A servo motor drives the roll axis of a robot's wrist, and you're designing its pinion. Zero is the motor's flange face, from which its 110 mm pilot stands 4 mm proud. The shaft is 24 mm, 40 long, with an 8 x 7 x 25 key, sunk 4, centred at 22, and an M6 thread in its end. The driven wheel has 56 teeth, module 2, 20° pressure angle, face from 83.5 to 101.5, on an axis 82 mm away. Two other wheels turn on that same axis: 48 mm tip radius from 31 to 47, and 53 mm from 52 to 68. The motor must draw straight out, pinion and all, past both and through an 82 mm opening. Torque peaks at 14 N m and reverses; speed up to 3,700 rpm, in grease. No bearing can be fitted beyond the pinion. Flanks stay unground after hardening. We build 1,500 arms a year, one pinion each.

The wheel and the centre distance leave 26 teeth, with tips at 28 mm radius. Drawing the motor out, they pass the larger of the other wheels with 82 − 53 − 28 = 1 mm to spare. The teeth run from 83 to 102 mm, half a millimetre past the wheel at each end.

The pinion is a long sleeve on a short shaft. The peak tooth force is 14/0.026 = 540 N. With its radial part it bends the shaft with about 53 N m at the flange, 39 MPa in 24 mm of steel, so it can do without an outer bearing.

The hub is 42 mm all the way: thick enough to leave 5.7 mm over the keyway, and under the 47 mm root circle so that the hob runs out. The ground bore ends in a wider relief and a floor at 40 mm, against which a long M6 screw draws the pinion. It is 16MnCr5, hobbed and case hardened.

CAD program (FreeCAD, mm):

```python
"""Roll pinion."""

import math
import FreeCAD as App
import Part
from FreeCAD import Vector

LEAD_IN = 0.5
BACKLASH = 0.05  # of the module, off each wheel's teeth
PRESSURE_ANGLE = 20
KEY_W, KEY_H, KEY_SUNK = 8, 7, 4  # DIN 6885


def polar(r, angle):
    return Vector(r * math.cos(math.radians(angle)), r * math.sin(math.radians(angle)), 0)


SHAFT, SHAFT_L = 24, 40
SCREW_CLEAR = 6.6
SPUR_MODULE, SPUR_SMALL, SPUR_LARGE = 2, 33, 49
WHEEL_COUNT = 56

# z from the motor's flange
start, hub = 6, 42
z0, z1 = 83, 102
count = SPUR_SMALL + SPUR_LARGE - WHEEL_COUNT
tip = SPUR_MODULE * (count + 2)
floor, relief = SHAFT_L, SHAFT_L - 5


def spun(points):
    """The solid that an outline of (radius, z) sweeps round z."""
    outline = [Vector(r, 0, z) for r, z in points]
    face = Part.Face(Part.makePolygon(outline + outline[:1]))
    return face.revolve(Vector(0, 0, 0), Vector(0, 0, 1), 360)


def tooth_half_angle(module, count, r, pressure_angle=PRESSURE_ANGLE):
    """Half the angle, in degrees, that an involute tooth spans at radius r."""
    alpha = math.radians(pressure_angle)
    roll = math.acos(min(1, module * count / 2 * math.cos(alpha) / r))
    return math.degrees((math.pi / 2 - BACKLASH) / count + math.tan(alpha) - alpha - math.tan(roll) + roll)


def gear_face(module, count, pressure_angle=PRESSURE_ANGLE):
    """An involute spur wheel, with a tooth on +x."""
    pitch_r = module * count / 2
    root, tip = pitch_r - 1.25 * module, pitch_r + module
    foot = max(root, pitch_r * math.cos(math.radians(pressure_angle)))
    middle = (foot + tip) / 2

    def at(r, side, k):
        return polar(r, 360 * k / count + side * tooth_half_angle(module, count, r, pressure_angle))

    edges = []
    for k in range(count):
        if foot > root:
            edges.append(Part.makeLine(at(root, -1, k), at(foot, -1, k)))
        edges.append(Part.Arc(at(foot, -1, k), at(middle, -1, k), at(tip, -1, k)).toShape())
        edges.append(Part.Arc(at(tip, -1, k), at(tip, 0, k), at(tip, 1, k)).toShape())
        edges.append(Part.Arc(at(tip, 1, k), at(middle, 1, k), at(foot, 1, k)).toShape())
        if foot > root:
            edges.append(Part.makeLine(at(foot, 1, k), at(root, 1, k)))
        edges.append(Part.makeLine(at(root, 1, k), at(root, -1, (k + 1) % count)))
    return Part.Face(Part.Wire(edges))


# Turned blank, with a lead-in on each edge that stands out
blank = spun([
    (hub / 2 - LEAD_IN, start),
    (hub / 2, start + LEAD_IN),
    (hub / 2, z0),
    (tip / 2 - LEAD_IN, z0),
    (tip / 2, z0 + LEAD_IN),
    (tip / 2, z1 - LEAD_IN),
    (tip / 2 - LEAD_IN, z1),
    (SCREW_CLEAR / 2, z1),
    (SCREW_CLEAR / 2, floor),
    ((SHAFT + 9) / 2, floor),
    ((SHAFT + 9) / 2, relief),
    (SHAFT / 2, relief),
    (SHAFT / 2, start + LEAD_IN),
    (SHAFT / 2 + LEAD_IN, start),
])
# The seam lies in a tooth gap
blank.rotate(Vector(0, 0, 0), Vector(0, 0, 1), 180 / count)

# Teeth
wheel = gear_face(SPUR_MODULE, count).extrude(Vector(0, 0, z1 - z0))
wheel.translate(Vector(0, 0, z0))
gaps = Part.makeCylinder(SPUR_MODULE * (count + 4) / 2, z1 - z0, Vector(0, 0, z0)).cut(wheel)
pinion = blank.cut(gaps)

# Keyway
depth = SHAFT / 2 + KEY_H - KEY_SUNK + 0.3  # from the axis to the keyway's floor
keyway = Part.makeBox(depth, KEY_W, relief - start, Vector(0, -KEY_W / 2, start))
pinion = pinion.cut(keyway)

result = pinion.removeSplitter()
Part.show(result)
```
